A ball bearing with a tapered bore has to be clamped on plain bright bar, anywhere along it, and released again without marking it. This piece sits between bar and bearing. Datum: the bearing ring's small end, plus into the ring.
- Bar: 40 mm h9, so up to 0.062 mm under size.
- Ring: 23 mm wide, taper 1:12 on the diameter, 45 mm at the datum.
- Washer: from 0 to -1.25, with a tongue 6 mm wide reaching in to radius 20.5; it must not turn on this piece.
- Lock nut: M45x1.5, from -1.25 to -11.25, drawing with about 8 kN.
- Loads: 5 kN across, 2 kN along the shaft.
- Outdoors; 20,000 a year.

To clamp, the sleeve must shrink, so it is slit along its whole length. It is turned from C45 tube, bore and taper in one chucking so that they run true, then slit and blackened.

The bore is 40 H8. At the loosest fit it must close by 0.062 + 0.039 = 0.10 mm, which takes 12 times that, 1.2 mm, of draw. The thread is 12.5 mm long and so runs 2.5 mm past the nut's face, enough for that draw.

A relief, 42.8 mm across and 3 mm wide, separates thread and taper. It is the weakest section: 8,000 N over 171 mm² gives 47 MPa, light for C45.

The slit is 8 mm wide. It loses only 0.3 mm in closing, so the 6 mm tongue stays free and keys the washer. The sleeve is 39 mm long: flush with the nut at one end, and 4.75 mm proud of the ring at the other.

The model, in FreeCAD:

```python
"""Adapter sleeve. Z = 0 is the middle of the ring's width; the datum, the ring's small end, is at z = -11.5."""

import math

import FreeCAD as App
import Part
from FreeCAD import Vector

INNER_W = 23
TAPER_D, TAPER = 45, 1 / 12  # small end and taper, ISO 2982-1
SHAFT_D = 40
SLEEVE_L = 39
SLEEVE_EDGE = 0.5
SLIT_W = 8
THREAD_D = 45
THREAD_L = 12.5
THREAD_EDGE = 1
RELIEF_D, RELIEF_W = 42.8, 3
NUT_W = 10
WASHER_T = 1.25
NUT_Z = -INNER_W / 2 - WASHER_T
SLEEVE_Z = NUT_Z - NUT_W


def taper_r(z):
    return (TAPER_D + (z + INNER_W / 2) * TAPER) / 2


relief, cone, end = SLEEVE_Z + THREAD_L, SLEEVE_Z + THREAD_L + RELIEF_W, SLEEVE_Z + SLEEVE_L
# the outer end chamfer is measured along the taper
edge_z = end - SLEEVE_EDGE * math.cos(math.atan(TAPER / 2))
points = [
    (SHAFT_D / 2 + SLEEVE_EDGE, SLEEVE_Z),
    (THREAD_D / 2 - THREAD_EDGE, SLEEVE_Z),
    (THREAD_D / 2, SLEEVE_Z + THREAD_EDGE),
    (THREAD_D / 2, relief),
    (RELIEF_D / 2, relief),
    (RELIEF_D / 2, cone),
    (taper_r(cone), cone),
    (taper_r(edge_z), edge_z),
    (taper_r(end) - SLEEVE_EDGE, end),
    (SHAFT_D / 2 + SLEEVE_EDGE, end),
    (SHAFT_D / 2, end - SLEEVE_EDGE),
    (SHAFT_D / 2, SLEEVE_Z + SLEEVE_EDGE),
]
section = Part.Face(Part.makePolygon([Vector(r, 0, z) for r, z in points + points[:1]]))
sleeve = section.revolve(Vector(0, 0, 0), Vector(0, 0, 1), 360)
slit = Part.makeBox(SHAFT_D, SLIT_W, SLEEVE_L, Vector(0, -SLIT_W / 2, SLEEVE_Z))

result = sleeve.cut(slit)
Part.show(result)
```
